The moving crosshead of an air slide joins three rods to the tool holder. x runs forward from its rear face, on the centre rod's axis.

Rods arrive from behind and end at x = 3: one of 7.90 mm at the centre, two of 7.94 mm at (y, z) = (2, 25) and (-2, -25). Each is tapped M4, 8 mm deep, for an M4 x 12 screw with a 1.2 mm spring washer. The outer two must be free to find their bores before tightening.

An M4 x 6 hexagon screw at (-4.5, 15), head rearward, strikes the stop with up to 320 N.

Two holders, each 20 mm wide, straddle the part in y. Their ears are 16 mm apart inside, with 13 mm bosses 14 mm apart. M5 screws cross at x = 10.5, z = ±17.5, or ±10.25 for short tools. The tool weighs 0.75 kg and its body starts at x = 27. An M5 screw that pinches the holder on the tool crosses at x = 22.5. The cylinder behind is 65 mm wide. We build 500 a year.

At 500 a year a block of 6061-T6, milled from four sides and anodised black, needs no special tooling and keeps the moving mass low.

It is 15 mm thick. Seats of 13.5 mm, sunk 0.5 mm in both faces, leave 14 mm for the holders' bosses, while their ears stand 0.5 mm clear. The holes are 5.1 mm, close on the M5 screws.

The centre rod's seat is 8.0 mm and locates the slider. The outer two are 8.2 mm, so those rods can line up with their bores first.

Counterbores from the front end at x = 7.5. That leaves 4.5 mm of metal under each washer, and puts 6.3 mm of screw into the rod.

The width is 65 mm, as the cylinder's, and the length 18 mm, which stops 2 mm short of the pinch screw and 9 mm short of the tool. The front corners are cut at 35 degrees. The striker ends at x = 6, about 2 mm short of the nearest M5 hole, though its tap drill runs on into that hole.

CAD program (FreeCAD, mm):

```python
"""Slider."""

import math
import FreeCAD as App
import Part
from FreeCAD import Vector

BREAK = 0.3
TAP_LEAD = 0.2  # countersink beyond a tapped hole's major diameter
DRILL_POINT = 118
COARSE = {4: 0.7, 5: 0.8, 6: 1}  # pitch of each metric thread
CLEAR = {4: 4.5, 5: 5.5, 6: 6.6}  # its clearance hole
ROD_D = 8  # the centre rod's seat, H7
GUIDE_Y, GUIDE_Z = 2, 25
GUIDES = [(GUIDE_Y, GUIDE_Z), (-GUIDE_Y, -GUIDE_Z)]
STOP, STOP_Y, STOP_Z = 4, -4.5, 15  # M4
ROD_SCREW = 4
SLIDER_L, SLIDER_T, SLIDER_W = 18, 15, 65
SLIDER_FRONT_W, SLIDER_SLOPE, SLIDER_CORNER = 43.5, 35, 3
HOLE_X, HOLE_D, HOLE_INNER, HOLE_OUTER = 10.5, 5.1, 20.5, 35
HOLES_Z = [side * span / 2 for span in (HOLE_INNER, HOLE_OUTER) for side in (1, -1)]
SPOT_D, SPOT_DEPTH = 13.5, 0.5
ROD_SEAT = 3  # depth of the rods in the slider
GUIDE_SEAT_D = 8.2  # the piston rod locates the slider; the guide rods float until their bores have lined them up
SINK_D, SINK_X = 7.5, 7.5  # counterbores of the rod screws, and their floor
STRIKER_TAP = 7.1
STRIKER_DRILL = 9.5
RODS = [(0, 0), *GUIDES]
SEATS = [(ROD_D, RODS[:1]), (GUIDE_SEAT_D, GUIDES)]
X = Vector(1, 0, 0)
Y = Vector(0, 1, 0)


def core(thread):
    """Tap drill of a coarse thread."""
    return thread - COARSE[thread]


def point(d):
    """Height of a drill's point."""
    return d / 2 / math.tan(math.radians(DRILL_POINT / 2))


def section(points):
    """A closed outline as a face."""
    return Part.Face(Part.makePolygon(points + points[:1]))


def tapped_hole(at, thread, tap, drill):
    """A blind tapped hole along x with its lead-in."""
    r, c = thread / 2, core(thread) / 2
    half = [(0, 0), (0, r + TAP_LEAD), (TAP_LEAD, r), (tap, r), (tap, c), (drill, c), (drill + point(2 * c), 0)]
    return section([at + Vector(x, 0, -z) for x, z in half]).revolve(at, X, 360)


def slider_outline():
    """The slider as seen on its broad face, in x and z."""
    side = SLIDER_L - (SLIDER_W - SLIDER_FRONT_W) / 2 * math.tan(math.radians(SLIDER_SLOPE))
    half = [(0, SLIDER_W / 2), (side, SLIDER_W / 2), (SLIDER_L, SLIDER_FRONT_W / 2)]
    return half + [(x, -z) for x, z in reversed(half)]


def slider_end():
    """The slider as seen from its end, in y and z."""
    y, z, c = SLIDER_T / 2, SLIDER_W / 2, SLIDER_CORNER
    return [(y, z - c), (y - c, z), (c - y, z), (-y, z - c), (-y, c - z), (c - y, -z), (y - c, -z), (y, c - z)]


slider = section([Vector(x, -SLIDER_T / 2, z) for x, z in slider_outline()]).extrude(Y * SLIDER_T)
end = section([Vector(0, y, z) for y, z in slider_end()]).extrude(X * SLIDER_L)
slider = slider.common(end)

# seats round the bands' holes, on both faces
for side in (1, -1):
    for z in HOLES_Z:
        slider = slider.cut(Part.makeCylinder(SPOT_D / 2, SPOT_DEPTH, Vector(HOLE_X, side * SLIDER_T / 2, z), Y * -side))
slider = slider.removeSplitter()
for z in HOLES_Z:
    slider = slider.cut(Part.makeCylinder(HOLE_D / 2, SLIDER_T, Vector(HOLE_X, -SLIDER_T / 2, z), Y))
rims = [e for e in slider.Edges if isinstance(e.Curve, Part.Circle) and abs(e.Curve.Radius - HOLE_D / 2) < 1e-6]
slider = slider.makeChamfer(BREAK, rims)

for y, z in RODS:
    slider = slider.cut(Part.makeCylinder(CLEAR[ROD_SCREW] / 2, SLIDER_L, Vector(0, y, z), X))
    slider = slider.cut(Part.makeCylinder(SINK_D / 2, SLIDER_L - SINK_X, Vector(SINK_X, y, z), X))
for d, places in SEATS:
    for y, z in places:
        slider = slider.cut(Part.makeCylinder(d / 2, ROD_SEAT, Vector(0, y, z), X))
        slider = slider.cut(Part.makeCone(d / 2 + BREAK, d / 2, BREAK, Vector(0, y, z), X))
slider = slider.cut(tapped_hole(Vector(0, STOP_Y, STOP_Z), STOP, STRIKER_TAP, STRIKER_DRILL))

result = slider.removeSplitter()
Part.show(result)
```
